A 3 litre petrol tank in a UAV needs a catch tray beneath it, so that leaks go overboard and do not reach the pod's ABS skin. The tank is 120 × 170 mm with its edges rounded to 12, weighs 2.5 kg full and stands on a foam pad of 96 × 146 mm, 5 thick, inside the tray; the tray stands on a 3 mm plywood board. Measured from the tank's centre, two straps, 20 mm wide and 1.5 thick, pass down at x ±22, y ±85.75, through slots of 25 × 4 mm in the board. A brass drain tube of 3.97 mm leaves through a 6 mm hole at x −40, y 89. Side ribs leave 136 mm of width, and screws and a stop leave y −102 to 106. Parked, the aft end (+y) is lower by 2 degrees. Twenty a year.

Leaked petrol must run to the drain and nowhere else, yet four strap passages pierce the floor. Each therefore has a raised collar, 9 mm high with a 1.2 mm wall, filled flush round its strap with petrol-proof polysulphide sealant. Open collars would hold back only what stands in the tray: petrol that runs down a strap, or down the tank's end above a slot, would drop inside the collar and reach the ABS below. Sealed, they shed it onto the tray's floor, and the tray, when level, holds about 87 ml round the pad and the tank's foot before any runs over the rim.

The sealant goes in with the tank out. It is first worked into the weave where the strap will stand in the collars; then the strap is drawn tight under the board, since it cannot slide later, and the collars are filled over their full 9 mm. The sealant must cure before any petrol goes into the tank. A worn strap has to be cut out, and the new one sealed in the same way.

Collars, floor and drain spigot come out in one piece when sintered in PA12, which petrol does not attack. A formed tray would need the collars bonded in, and each joint could leak. Twenty a year would not pay for an injection mould.

The tray is 132 × 192 mm, which leaves 2 mm to the ribs on each side, and its rim is 12 mm high. The drain sits near the aft edge, the low end when parked. Its spigot, 5.9 mm across and 3 mm long, drops into the board's hole and locates the tray. The brass tube is bonded in a 4.07 mm bore.

The part in FreeCAD (millimetres); the foam pad and the sealant in the collars are added at assembly:

```python
"""Drip tray. Under the tank, and drained through the belly; the straps pass in raised collars."""

import FreeCAD as App
import Part
from FreeCAD import Vector

BOND = 0.1  # glue line
PLY_THIN = 3
DRAIN_AT = (40, -68)
VENT_HOLE = 6
VENT_TUBE_D = 3.97
TANK = (120, 170, 160)
TANK_Y = -157
DRIP_W, DRIP_L, DRIP_H, DRIP_WALL, DRIP_COLLAR = 132, 192, 12, 1.2, 9
STRAP_X = 22
STRAP_T = 1.5
STRAP_SLOT = (25, 4)


def spread(across, along):
    return [(i * across / 2, j * along / 2) for i in (1, -1) for j in (1, -1)]


def rounded_box(width, length, height, radius, z=0):
    box = Part.makeBox(width, length, height, Vector(-width / 2, -length / 2, z))
    upright = [e for e in box.Edges if e.BoundBox.ZLength > height / 2]
    return box.makeFillet(radius, upright)


def slot_face(x, y, width, height):
    r = height / 2
    s = width / 2 - r
    edges = [
        Part.LineSegment(Vector(x - s, y - r, 0), Vector(x + s, y - r, 0)).toShape(),
        Part.Arc(Vector(x + s, y - r, 0), Vector(x + s + r, y, 0), Vector(x + s, y + r, 0)).toShape(),
        Part.LineSegment(Vector(x + s, y + r, 0), Vector(x - s, y + r, 0)).toShape(),
        Part.Arc(Vector(x - s, y + r, 0), Vector(x - s - r, y, 0), Vector(x - s, y - r, 0)).toShape(),
    ]
    return Part.Face(Part.Wire(edges))


def strap_slots(middle, length, height, wall=0):
    width, depth = (size + 2 * wall for size in STRAP_SLOT)
    return [
        slot_face(x, middle + y, width, depth).extrude(Vector(0, 0, height))
        for x, y in spread(2 * STRAP_X, length + STRAP_T)
    ]


tray = rounded_box(DRIP_W, DRIP_L, DRIP_H, 8)
tray = tray.cut(rounded_box(DRIP_W - 2 * DRIP_WALL, DRIP_L - 2 * DRIP_WALL, DRIP_H, 8 - DRIP_WALL, DRIP_WALL))
tray = tray.multiFuse(strap_slots(0, TANK[1], DRIP_COLLAR, DRIP_WALL)).removeSplitter()
for slot in strap_slots(0, TANK[1], DRIP_COLLAR):
    tray = tray.cut(slot)  # filled round the straps with polysulphide sealant at assembly

drain = Vector(-DRAIN_AT[0], DRAIN_AT[1] - TANK_Y, -PLY_THIN)
tray = tray.fuse(Part.makeCylinder((VENT_HOLE - BOND) / 2, PLY_THIN, drain)).removeSplitter()
tray = tray.cut(Part.makeCylinder((VENT_TUBE_D + BOND) / 2, PLY_THIN + DRIP_H, drain))

result = tray
Part.show(result)
```
